One of two uprights that hold the shoulder shaft of a spring-balanced exercise arm. 60 a year, inside a dry housing.

Datum: shaft axis at this part's inner face; X forward, Y up, Z outward.
- The shaft, 24.98 mm, stands still and ends at Z 9.5.
- Round it lies a wave spring, 31 mm outside and 4 mm high at its load of 220 N. It presses on a spacer whose face is at Z 0.
- The deck below is at Y -45.65, with M5 screws coming up at X 4 and 30, Z 4.75.
- A stop rod, 11 mm, butts on the inner face at (30.8, -13.3), with an M5 thread in its end.
- An 8 mm rod, 32 mm from the axis, sweeps past from 145° to 235°. An arm on it moves across the outside from Z 10.
- A sensor board is fixed at (0, ±24.5), its back at Z 17.5.
- At the stop, this part takes 65 N·m about the axis.

Two things fix the thickness: the moving arm starts at Z 10 and the shaft ends at 9.5. A 9.5 mm plate therefore fills the room and leaves 0.5 mm of clearance. The wave spring needs a recess of 31.5 × 4 mm in the inner face, which still leaves 5.5 mm of bore round the shaft.

The sweeping rod passes behind the axis, so the foot is set forward, from X -6 to 39. Its two M5 threads are 26 mm apart, and the stop's moment loads them with at most 65 / 0.026 = 2.5 kN. They are tapped 11 mm deep into the lower edge.

An ear, 10 mm wide, reaches up from the round head to carry the upper end of the sensor board on an 8 mm spacer; the spacer at the lower end stands on the foot. In front the plate widens to take the stop rod; behind the axis it is cut back to a 21 mm radius.

I mill it from 6061-T6 plate with the shaft's seat bored, and tap the foot in a jig. The stresses don't ask for a stronger alloy.

The model, in CadQuery:

```python
"""Near post."""

import math
import cadquery as cq

SHOULDER_Z = 140
LEAN_LIMITS = (-20, 70)
PITCH = {2.5: 0.45, 3: 0.5, 4: 0.7, 5: 0.8, 6: 1, 8: 1.25, 10: 1.5}
CLEARANCE = {2.5: 2.7, 3: 3.4, 4: 4.5, 5: 5.5, 6: 6.6, 8: 9}
BEARINGS = {6005: (25, 47, 12, 32), 6905: (25, 42, 9, 30.3), 6000: (10, 26, 8, 15.1), 6901: (12, 24, 6, 15.8), 6801: (12, 21, 5, 14.9)}  # bore, outside, width, inner ring
SLIP = 0.02
ANGLE_HOLES = 49
DECK_Z = 88
DECK_T = 6.35
DECK_TOP = DECK_Z + DECK_T
POST_T = 9.5
POST_R = 21
POST_SCREWS = (4, 30)
KNUCKLE_HALF = 16
TIE_R = 33.5
BUFFER_D = 14
TIE_ANGLE = LEAN_LIMITS[1] + math.degrees(math.asin((KNUCKLE_HALF + BUFFER_D / 2) / TIE_R))
WAVE_SPRING = (31, 25.6, 4)


def polar(r, angle):
    return r * math.cos(math.radians(angle)), r * math.sin(math.radians(angle))


def across(width):
    return -width / 2, width / 2


def disc(d, z0, z1, at=(0, 0)):
    return cq.Workplane("XY", origin=(*at, z0)).circle(d / 2).extrude(z1 - z0)


def tapped(m, depth):
    """A thread of that depth, drilled two pitches deeper, running along Y from the origin."""
    pitch = PITCH[m]
    d = round(m - pitch + 0.01, 1)
    drilled = depth + 2 * pitch
    return (
        cq.Workplane("XY")
        .polyline([(0, 0), (m / 2, 0), (m / 2, depth), (d / 2, depth), (d / 2, drilled), (0, drilled + 0.3 * d)])
        .close()
        .revolve(360, (0, 0), (0, 1))
    )


TIE_AT = polar(TIE_R, 90 - TIE_ANGLE)

foot = DECK_TOP - SHOULDER_Z

post = (
    cq.Workplane("XY")
    .circle(POST_R)
    .extrude(POST_T)
    .union(cq.Workplane("XY").slot2D(ANGLE_HOLES + 10, 10, 90).extrude(POST_T))
    .union(
        cq.Workplane("XY")
        .polyline([(-6, foot), (39, foot), (39, -10), polar(POST_R - 1, 45), (-6, 0)])
        .close()
        .extrude(POST_T)
    )
    .edges("|Z")
    .filter(lambda e: foot + 1 < e.Center().y < ANGLE_HOLES / 2 - 1)
    .fillet(4)
)

post = post.cut(disc(BEARINGS[6905][0] + SLIP, 0, POST_T))
post = post.cut(disc(WAVE_SPRING[0] + 0.5, 0, WAVE_SPRING[2]))

for x in POST_SCREWS:
    post = post.cut(tapped(5, 11).translate((x, foot, POST_T / 2)))

for y in across(ANGLE_HOLES):
    post = post.cut(tapped(2.5, 7).rotate((0, 0, 0), (1, 0, 0), -90).translate((0, y, POST_T)))

post = post.cut(disc(CLEARANCE[5], -1, POST_T, TIE_AT))

result = post
```
